- Carries water at 20 bar from a valve up to a hose on a firefighting drone, and holds the valve up.
- Datum: the top face of a clamp, on its vertical bore; z up.
- Clamp: bore 26.1, from z −22 to 0. It grips by friction, and the valve must not slide down if it loosens.
- Valve below: G1/2 internal thread, parallel and without a cone seat, made up with thread sealant, 16 deep, its top face at z −76. Valve and coupling weigh 0.46 kg.
- Hose above: a G1/2 swivel nut with a 60° cone seat to ISO 8434-6. It meets the end of this piece at z 22. The hose has a 16 mm bore.
- The parts are screwed together with a spanner from above the clamp.
- Outdoors, −10 to 40 °C, drained before frost.
- Yearly need: 100.

The piece is a pipe, a hanger and a fitting in one. It is turned from 6061-T6 bar, so nothing inside the pressure path is bonded or welded.

The body is 26 mm for the clamp. Above it a flange, 31 mm across and 8 mm high, rests on the clamp's top face, so the valve stays up even if the grip fails. Spanner flats 27 mm apart are milled on the flange, where a spanner can reach.

A G1/2 stud, 14 mm long, stands at each end, with the 60° cone in its mouth. Only the upper cone seals, against the hose. The lower one meets no seat, and a parallel thread leaks when dry, so thread sealant closes the joint with the valve. The waterway is 13 mm throughout.

The weakest section is the thread relief, 18 mm outside and 13 mm inside, or 122 mm². With 20 bar acting over the whole thread diameter the pull is 690 N, which makes 5.7 MPa. The wall is therefore set by the thread and the clamp, not by pressure. Anodising protects it from wet.

The part in build123d (millimetres):

```python
"""Riser."""

from functools import cache
from build123d import *

SIDES = (-1, 1)
G_HALF = 20.955  # pipe thread G1/2 to ISO 228
LEAD = 0.5  # lead-in chamfer
OUTER_TUBE = (26, 23, 12, 1470)
PORT_D = G_HALF
PORT_L = 14
PORT_RELIEF = 3.6
WATERWAY_D = 13
RISER_L = 76
RISER_FLANGE = 8


def block(xs, ys, zs, mode=Mode.ADD):
    spans = [sorted(s) for s in (xs, ys, zs)]
    add(Solid.make_box(*(b - a for a, b in spans), Plane([a for a, _ in spans])), mode=mode)


def outline(*corners):
    """A polygon; a third number rounds that corner."""
    with BuildSketch() as sketch:
        area = sum(a[0] * b[1] - a[1] * b[0] for a, b in zip(corners, corners[1:] + corners[:1]))
        Polygon(*[c[:2] for c in (corners if area > 0 else corners[::-1])], align=None)
        for radius in sorted({c[2] for c in corners if len(c) == 3}):
            spots = [Vector(c[:2]) for c in corners if c[2:] == (radius,)]
            fillet([v for v in sketch.vertices() if v.center() in spots], radius)
    return sketch.sketch


def turn(*corners, mode=Mode.ADD):
    """Revolves a profile of (radius, z) about Z."""
    revolve(Plane.XZ * outline(*corners), Axis.Z, mode=mode)


def port_stud():
    """A G1/2 stud under z = 0, with the 60 degree cone seat of ISO 8434-6."""
    r = PORT_D / 2
    return [(WATERWAY_D / 2, 2.6 - PORT_L), (WATERWAY_D / 2 + 1.5, -PORT_L), (r - 1.3, -PORT_L), (r, 1.3 - PORT_L), (r, -PORT_RELIEF), (9, -PORT_RELIEF), (9, 0)]


def spanner_flats(across, z0, z1):
    for s in SIDES:
        block((s * across / 2, s * across), (-across, across), (z0, z1), Mode.SUBTRACT)


@cache
def make_riser():
    """Its flange rests on the clamp; the valve hangs on its lower stud. Here z = 0 is the valve's top face, 76 mm below the brief's datum."""
    r, top = OUTER_TUBE[0] / 2, RISER_L + RISER_FLANGE
    with BuildPart() as piece:
        turn(*port_stud(), (r - LEAD, 0), (r, LEAD), (r, RISER_L), (15.5, RISER_L), (15.5, top), *[(x, top - z) for x, z in port_stud()[::-1]])
        spanner_flats(27, RISER_L, top)
    return piece.part


result = make_riser()
```
